Cover the resolver at the rear of a servo motor, to IP54. Depths count backward from the motor's end face, which is Ø39 with a square back, 24.3 wide and 19.6 from the axis, and a rib of the same width on each side, 39.4 across both.

At x ±15 the face has M2.5 threads under Ø5 wells, 1 deep. The resolver is Ø20 × 14, with lugs 33.8 long at 60°; the shaft ends at 15.5. A plug, 4.8 × 3.6, points out of the back at depth 11.4. It must be drawn out with the cap in place, and the resolver can be turned 5° each way.

A cable outlet stands on the cap's back, 20 from the axis. Its opening is 8.6 wide, from depth 5.85 to 14, with a 1.5 mm sponge gasket round it. At x ±8.2, depth 9.8, it has cells 4.6 wide and 4.3 deep with holes for 2.2 mm tapping screws.

There is 28 mm of depth. 5,000 a year.

PBT-GF30 V0 is stiff enough to press on a gasket and resists flame. Moulding gives window, recess and bosses in one shot, with a slide for the back. The wall is 1.6, and at the back 2, of which the recess leaves 1. The floor clears the shaft's end by 1.9.

Two pegs at the rim enter the motor's wells. They bottom there and hold the rim 0.8 off the end face, so a 1 mm gasket is squeezed by 20%, as long as the screws are tightened to no more than 0.2 N m. That is about 400 N each, or 38 MPa on a peg's end of 10.6 mm². A steel M2.5 screw's usual 0.7 N m would make it 130 MPa, about all that the plastic bears, and the pegs would give. The screws sit in deep wells inside two columns, with 4 mm of plastic under their heads.

The window, 8.6 × 4.6, lets the plug through at either end of the trim. Round it a recess 1 deep squeezes the sponge by a third. Two bosses, Ø4.3 and 4.3 high, locate the outlet in its cells. Their 1.75 holes are 5.4 deep and take the tapping screws, which would find too little hold in the wall.

The model, in FreeCAD:

```python
"""Resolver cap. z = 0 is the outside of its floor, and z rises toward the motor, whose end face lies at 19: a depth is 19 - z. The back faces +y."""

import math
import FreeCAD as App
import Part
from FreeCAD import Vector

DRAFT = 0.5  # of the cores of the bosses' holes
CLEAR = {2: 2.4, 2.5: 2.9, 3: 3.4, 4: 4.5}
CAP_H = 18.2
REAR_Z = 19  # the motor's end face
FRAME_W = 40
PAD_Y = 19.6  # the motor's flat back
SOCKET_Z = 7.6
CAP_D, CAP_EDGE, CAP_FLANGE_W, CAP_FLANGE_H, CAP_RIB_W, CAP_CORNER, CAP_BLEND = 38.8, 0.8, 39.4, 3, 24.3, 2, 3
CAP_WALL, CAP_DRAFT = 1.6, 0.75
CAP_BACK = FRAME_W / 2  # it keeps the cable outlet clear of the motor
CAP_PITCH, WELL_D, WELL_H, COLUMN_D, PEG_D, PEG_H = 30, 5, 16, 7.4, 4.8, 1
CAP_WINDOW = (8.6, 4.6)  # passes the resolver's plug over the whole trim
STUD_D, STUD_H, STUD_HOLE, STUD_HOLE_H = 4.3, 4.3, 1.75, 5.4  # two bosses that locate the cable outlet and take its screws
OUTLET_DRAFT = 1
RECESS_PLAY = 0.1
SIGNAL_RECESS = 1
SIGNAL_SCREWS = ((-8.2, 9.2), (8.2, 9.2))
SIGNAL_OPENING, SIGNAL_WEB = (0, CAP_WINDOW[0], 5, 13.15), 1.5  # middle, width, bottom and top of its room


def lean(depth, angle=DRAFT):
    return depth * math.tan(math.radians(angle))


def on_back(x, z, y=PAD_Y):
    """A place on the cap's back whose z axis points outward."""
    return App.Placement(Vector(x, y, z), App.Rotation(Vector(1, 0, 0), -90))


def arc_wire(arcs, z):
    """A closed wire of arcs (x, y, radius, start angle, end angle), joined by straight lines."""
    points = []
    for x, y, r, start, end in arcs:
        angles = [math.radians(a) for a in (start, (start + end) / 2, end)]
        points.append([Vector(x + r * math.cos(a), y + r * math.sin(a), z) for a in angles])
    edges = []
    for i, (first, middle, last) in enumerate(points):
        edges.append(Part.Arc(first, middle, last).toShape())
        following = points[(i + 1) % len(points)][0]
        if last.distanceToPoint(following) > 1e-6:
            edges.append(Part.LineSegment(last, following).toShape())
    return Part.Wire(edges)


def cap_outline(z, inset=0, flange=False, back=PAD_Y, taper=0):
    """The cap's section: a circle with a square back, and at the rim two flats that follow the motor's ribs."""
    shift = inset + taper
    r = CAP_D / 2 - shift
    blend = CAP_BLEND + shift
    reach = CAP_D / 2 + CAP_BLEND  # from the axis to the middle of a blend
    a = math.degrees(math.acos((CAP_RIB_W / 2 + CAP_BLEND) / reach))
    b = 90 - a

    def blend_arc(angle, start, end):
        t = math.radians(angle)
        return (reach * math.cos(t), reach * math.sin(t), blend, start, end)

    corner = max(CAP_CORNER - inset, 0.9)
    x, y = CAP_RIB_W / 2 - inset - corner, back - inset - corner
    arcs = [
        (x, y, corner - taper, 0, 90),
        (-x, y, corner - taper, 90, 180),
        blend_arc(180 - a, 0, -a),
    ]
    if flange:
        fx, fy = CAP_FLANGE_W / 2 - CAP_CORNER, CAP_RIB_W / 2 - CAP_CORNER
        fr = CAP_CORNER - shift
        arcs += [
            (0, 0, r, 180 - a, 180 - b),
            blend_arc(180 - b, 360 - b, 270),
            (-fx, fy, fr, 90, 180),
            (-fx, -fy, fr, 180, 270),
            blend_arc(180 + b, 90, b),
            (0, 0, r, 180 + b, 360 - b),
            blend_arc(-b, 180 - b, 90),
            (fx, -fy, fr, 270, 360),
            (fx, fy, fr, 0, 90),
            blend_arc(b, 270, 180 + b),
            (0, 0, r, b, a),
        ]
    else:
        arcs.append((0, 0, r, 180 - a, 360 + a))
    arcs.append(blend_arc(a, 180 + a, 180))
    return arc_wire(arcs, z)


def cap_outside():
    body_h = CAP_H - CAP_FLANGE_H
    back = CAP_BACK + 0.4
    body = Part.makeLoft([
        cap_outline(0, lean(CAP_H, CAP_DRAFT), back=back),
        cap_outline(body_h, lean(CAP_FLANGE_H, CAP_DRAFT), back=back),
    ], True, True)
    body = body.makeFillet(CAP_EDGE, [e for e in body.Edges if abs(e.CenterOfMass.z) < 0.01])
    flange = Part.makeLoft([
        cap_outline(body_h, flange=True, back=back, taper=lean(CAP_FLANGE_H, CAP_DRAFT)),
        cap_outline(CAP_H, flange=True, back=back),
    ], True, True)
    outside = body.fuse(flange).removeSplitter()
    return outside.cut(Part.makeBox(60, 10, 40, Vector(-30, CAP_BACK, -10)))


def cap_room():
    """The cap's inside, less the two screw columns."""
    room = Part.makeLoft([
        cap_outline(CAP_WALL, CAP_WALL, taper=lean(CAP_H - CAP_WALL, CAP_DRAFT)),
        cap_outline(CAP_H, CAP_WALL),
    ], True, True)
    room = room.makeFillet(0.5, [e for e in room.Edges if abs(e.CenterOfMass.z - CAP_WALL) < 0.01])
    columns = [
        Part.makeCone(COLUMN_D / 2 + lean(CAP_H, CAP_DRAFT), COLUMN_D / 2, CAP_H, Vector(x, 0, 0))
        for x in (-CAP_PITCH / 2, CAP_PITCH / 2)
    ]
    return room.cut(columns)


def tapered_pocket(width, height, radius, depth):
    """A rounded rectangle at z = 0 that narrows downward."""
    x, y = width / 2 - radius, height / 2 - radius
    wires = []
    for z in (-depth, 0):
        r = radius - lean(-z, OUTLET_DRAFT)
        wires.append(arc_wire([(x, y, r, 0, 90), (-x, y, r, 90, 180), (-x, -y, r, 180, 270), (x, -y, r, 270, 360)], z))
    return Part.makeLoft(wires, True, True)


def cap_openings():
    """In the cap's back: the window, the recess of the outlet's gasket, and the holes of its screws."""
    x, width, low, high = SIGNAL_OPENING
    web = SIGNAL_WEB + RECESS_PLAY
    recess = tapered_pocket(width + 2 * web, high - low + 2 * web, 1 + web, SIGNAL_RECESS)
    recess.Placement = on_back(x, (low + high) / 2, CAP_BACK)
    window = tapered_pocket(*CAP_WINDOW, 0.5, 2 * CAP_WALL)
    window.Placement = on_back(0, SOCKET_Z, CAP_BACK)
    holes = [
        Part.makeCone(STUD_HOLE / 2, STUD_HOLE / 2 - lean(STUD_HOLE_H), STUD_HOLE_H,
                      Vector(x, CAP_BACK + STUD_H, z), Vector(0, -1, 0))
        for x, z in SIGNAL_SCREWS
    ]
    return [recess, window] + holes


peg = REAR_Z + PEG_H - CAP_H
cap = cap_outside().cut(cap_room())
bosses = []
cuts = []
for x in (-CAP_PITCH / 2, CAP_PITCH / 2):
    bosses.append(Part.makeCone(PEG_D / 2, PEG_D / 2 - lean(peg, 2), peg, Vector(x, 0, CAP_H)))
    cuts.append(Part.makeCone(WELL_D / 2 + lean(WELL_H, CAP_DRAFT), WELL_D / 2, WELL_H, Vector(x, 0, 0)))
    cuts.append(Part.makeCylinder(CLEAR[2.5] / 2, CAP_H + peg + 2, Vector(x, 0, -1)))
for x, z in SIGNAL_SCREWS:
    bosses.append(Part.makeCone(STUD_D / 2, STUD_D / 2 - lean(STUD_H, OUTLET_DRAFT), STUD_H,
                                Vector(x, CAP_BACK, z), Vector(0, 1, 0)))
cap = cap.fuse(bosses).removeSplitter()
for tool in cuts + cap_openings():
    cap = cap.cut(tool)

result = cap
Part.show(result)
```
